The hub turns with the wheel and carries one ball row directly. All distances run inboard from the wheel face.

Wheel: five M14 x 1.5 bolts on 112, bore 57.1. Disc: bore 65, one M6 screw at 56 radius. Drive shaft: 36-tooth spline, 28 mm across, 1,600 N·m, entering from inboard.

Outboard row: 12 mm balls on a 62 mm circle, centred at 29.5, 35° contact, with the shoulder on the outboard side. Inboard row: a separate inner ring, bore 41, from 45 to 68, which this part must hold for life without a nut. Seal lips rub on a 61 mm land and on a face at 14.5. The fixed bearing ring starts at 16.

The side force bends the part with 1,620 N·m, reversed each turn. Make 200,000 a year.

One piece has to be hard under the balls and soft enough at its tail to be rolled over the inner ring. C45 does both: it is forged, turned, tapped and broached, then induction hardened from the seal land to the ring's seat, and ground.

Running the balls on the hub itself leaves 49.9 mm at the groove around a 28 mm spline: 1,620,000 / 10,990 = 147 MPa. The ring's seat is 0.04 mm over 41 for a press fit, and the tail is rolled into a bead 52 mm across and 4.5 mm thick.

The flange is 135 mm across and only 7.5 mm thick. Behind each wheel bolt a forged lobe brings it to 14 mm, one diameter of thread. The disc's screw sits between two lobes. The pilots are 57.0 and 64.9 mm. The spline is 51 mm long, so the torque puts about 80 MPa on its teeth.

The part in FreeCAD (millimetres):

```python
"""Hub. z runs outboard from the wheel face, so the brief's inboard distances are negative here."""

import FreeCAD as App
import Part
from FreeCAD import Vector
from math import cos, pi, radians, sin, tan

FLANGE_R, FLANGE_T, LOBE_T, LOBE_BLEND, HUB_SHOULDER = 67.5, 7.5, 14, 0.7, -14.5  # lobes give the bolts 1 d of thread
WHEEL_PCD = 112
WHEEL_BOLTS = 5
WHEEL_THREAD = 14
DISC_SCREW, DISC_THREAD = (56, -36), 6  # radius and angle of the disc's screw
PILOT_R, PILOT_H, DISC_PILOT_R, DISC_PILOT_H = 28.5, 19, 32.45, 7
CUP_R, CUP_FLOOR = 25.5, -3
SPLINE_TEETH, SPLINE_R, SPLINE_TIP_R, SPLINE_END = 36, 14, 13.2, -54  # drive shaft spline
TAIL_BORE_R, BEAD_R, BEAD_T = 15.5, 26, 4.5  # rolled end
BALL_D = 12
PITCH_R = 31
CONTACT = 35
ROWS = (-29.5, -53.5)
GROOVE_R, GROOVE_ARC = 6.25, 78  # at the limit of grip a ball's contact reaches 73 degrees
BALL_PRELOAD = 0.004  # each unit's rings are gauged as pressed together, and its balls picked to suit from sizes 0.002 apart
LAND_R = 30
SEAT_R = 20.5
PRESS = 0.02
INNER_TOP = -45
RING_END = -68
LIP_R = 30.5
SEAL_LEAD_LENGTH = 1.2

ORIGIN, X_AXIS, Z_AXIS = Vector(0, 0, 0), Vector(1, 0, 0), Vector(0, 0, 1)


def outline(corners):
    """A closed outline with rounded corners, on the XZ plane."""
    points = [Vector(c[0], 0, c[1]) for c in corners]
    edges = []
    first = last = None
    for i, corner in enumerate(corners):
        p = points[i]
        radius = corner[2] if len(corner) > 2 else 0
        back = (points[i - 1] - p).normalize()
        ahead = (points[(i + 1) % len(points)] - p).normalize()
        half = back.getAngle(ahead) / 2
        start = p + back * (radius / tan(half))
        if i:
            edges.append(Part.LineSegment(last, start).toShape())
        else:
            first = start
        last = start
        if radius:
            mid = p + (back + ahead).normalize() * (radius / sin(half) - radius)
            stop = p + ahead * (radius / tan(half))
            edges.append(Part.Arc(start, mid, stop).toShape())
            last = stop
    edges.append(Part.LineSegment(last, first).toShape())
    return Part.Wire(edges)


def turned(corners):
    """An outline of (radius, z), revolved."""
    return Part.Face(outline(corners)).revolve(ORIGIN, Z_AXIS, 360)


def blended(first, features, radius):
    """Joins the features to the first, with a fillet all round."""
    sides = [first, Part.makeCompound(features)]

    def on_joint(edge):
        middle = Part.Vertex(edge.valueAt((edge.FirstParameter + edge.LastParameter) / 2))
        return all(side.distToShape(middle)[0] < 1e-3 for side in sides)

    joined = first.fuse(features)
    return joined.makeFillet(radius, [edge for edge in joined.Edges if on_joint(edge)])


def raceway(row, out, way, shoulder):
    """Corners of a raceway, from its floor to its shoulder. out: 1 on the outer ring; way: the side of the shoulder."""
    shift, arc = GROOVE_R - BALL_D / 2 + BALL_PRELOAD, radians(GROOVE_ARC)
    floor = PITCH_R + out * (GROOVE_R - shift * cos(radians(CONTACT)))
    corner = row + way * (GROOVE_R * tan(arc / 2) - shift * sin(radians(CONTACT)))
    return [(floor, corner, GROOVE_R), (shoulder, corner + way * abs(shoulder - floor) / tan(arc))]


HUB_RACE = raceway(ROWS[0], -1, 1, LAND_R)
HUB_FRONT = [(PILOT_R, PILOT_H, 0.8), (PILOT_R, DISC_PILOT_H + 1.5, 1.5), (DISC_PILOT_R, DISC_PILOT_H - 0.5, 1), (DISC_PILOT_R, 0, 1.5),
             (FLANGE_R, 0, 1)]
HUB_BACK = [(FLANGE_R, -FLANGE_T, 1), (46, -FLANGE_T, 6), (39, HUB_SHOULDER)]
HUB_JOURNAL = [(LIP_R, HUB_SHOULDER, 2), (LIP_R, HUB_RACE[1][1] + SEAL_LEAD_LENGTH), *HUB_RACE[::-1], (HUB_RACE[0][0], INNER_TOP),
               (SEAT_R + PRESS, INNER_TOP, 0.8)]
HUB_BEAD = [(SEAT_R + PRESS, RING_END + 2), (SEAT_R + 2, RING_END), (BEAD_R, RING_END), (BEAD_R, RING_END - BEAD_T, 3),
            (TAIL_BORE_R, RING_END - BEAD_T, 4)]
HUB_BORE = [(TAIL_BORE_R, SPLINE_END - 2), (SPLINE_TIP_R, SPLINE_END)]
HUB_CUP = [(SPLINE_TIP_R, CUP_FLOOR), (CUP_R - 2, CUP_FLOOR, 3), (CUP_R, PILOT_H)]
SPLINE = [Vector(r * cos(2 * pi * (k + f) / SPLINE_TEETH), r * sin(2 * pi * (k + f) / SPLINE_TEETH), 0) for k in range(SPLINE_TEETH)
          for f, r in ((-0.35, SPLINE_TIP_R - 0.2), (-0.1, SPLINE_R), (0.1, SPLINE_R), (0.35, SPLINE_TIP_R - 0.2))]


def lobe_section(length, width, radius, z):
    """A rounded rectangle, level at z."""
    x, y = length / 2, width / 2
    section = outline([(x, y, radius), (-x, y, radius), (-x, -y, radius), (x, -y, radius)])
    return section.rotated(ORIGIN, X_AXIS, 90).translated(Vector(0, 0, z))


def hub_lobes():
    """The forged pads behind the wheel bolts."""
    height = LOBE_T - FLANGE_T + 1
    inset = height * tan(radians(7))
    root = lobe_section(36, 28, 11, -FLANGE_T + 1)
    tip = lobe_section(36 - 2 * inset, 28 - 2 * inset, 11 - inset, -FLANGE_T + 1 - height)
    lobe = Part.makeLoft([root, tip], True)
    end = min(lobe.Faces, key=lambda face: face.CenterOfMass.z)
    lobe = lobe.makeFillet(2, end.Edges).translated(Vector(48, 0, 0))
    return [lobe.rotated(ORIGIN, Z_AXIS, 360 * k / WHEEL_BOLTS) for k in range(WHEEL_BOLTS)]


def drilled(diameter, depth, radius, angle):
    """A hole's cylinder, down from the wheel face."""
    centre = Vector(radius * cos(radians(angle)), radius * sin(radians(angle)), 0)
    return Part.makeCylinder(diameter / 2, depth, centre, Vector(0, 0, -1))


hub = blended(turned(HUB_FRONT + HUB_BACK + HUB_JOURNAL + HUB_BEAD + HUB_BORE + HUB_CUP), hub_lobes(), LOBE_BLEND)
hub = hub.cut(Part.Face(Part.makePolygon(SPLINE + SPLINE[:1])).extrude(Vector(0, 0, RING_END)))
for k in range(WHEEL_BOLTS):
    hub = hub.cut(drilled(WHEEL_THREAD, 15, WHEEL_PCD / 2, 360 * k / WHEEL_BOLTS))
hub = hub.cut(drilled(DISC_THREAD, 15, *DISC_SCREW))

result = hub
Part.show(result)
```
